A microwave tuner is set by screwing a short along an M15 x 1 bore. Once set, it must not creep with vibration or heat, and its thread must stay loaded, since current crosses there. This part secures it.

Take the short's outer face as Z0. A 6 mm conductor runs through the middle and may not be touched. The short has a slot 2 mm wide across its face, and the fitter must be able to hold it by that slot while securing it, or the setting is lost. At the longest setting only 4 mm of thread is left above the short. The cover is 15.5 mm above it. Everything is reached from the open end of the bore, and the setting is changed now and then. 150 a year.

A second threaded ring, jammed against the short, loads both threads and works at any setting. A set screw would need a hole in the side of the bore and would mark the thread.

The ring is turned from C360 brass and silver plated. It is 4 mm thick, which uses all the thread left at the longest setting. The 0.6 mm chamfers at both ends help it start and leave 2.8 mm of full thread.

The 10 mm hole leaves 2 mm all round the conductor. That keeps the ring off it and lets a thin tubular key through to hold the short's slot while the ring is tightened. The ring has its own slot across the outer face, 2 mm wide and 1.5 mm deep, with 2.5 mm of brass below it.

CAD program (build123d, mm):

```python
"""Lock ring."""

from build123d import *

SHORT_THREAD = 15
EDGE = 0.3
LOCK_T, LOCK_BORE, KEY_SLOT_W, KEY_SLOT_DEPTH = 4, 10, 2, 1.5
BASE = (Align.CENTER, Align.CENTER, Align.MIN)


def rod(d, start, end, mode=Mode.ADD):
    """A cylinder along z."""
    with Locations((0, 0, start)):
        Cylinder(d / 2, end - start, align=BASE, mode=mode)


def slotted_ring(inside, thickness):
    rod(SHORT_THREAD, 0, thickness)
    chamfer(edges().filter_by(GeomType.CIRCLE), 2 * EDGE)
    Hole(inside / 2)
    with Locations((0, 0, thickness)):
        Box(SHORT_THREAD, KEY_SLOT_W, 2 * KEY_SLOT_DEPTH, mode=Mode.SUBTRACT)


with BuildPart() as ring:
    slotted_ring(LOCK_BORE, LOCK_T)

result = ring.part
```
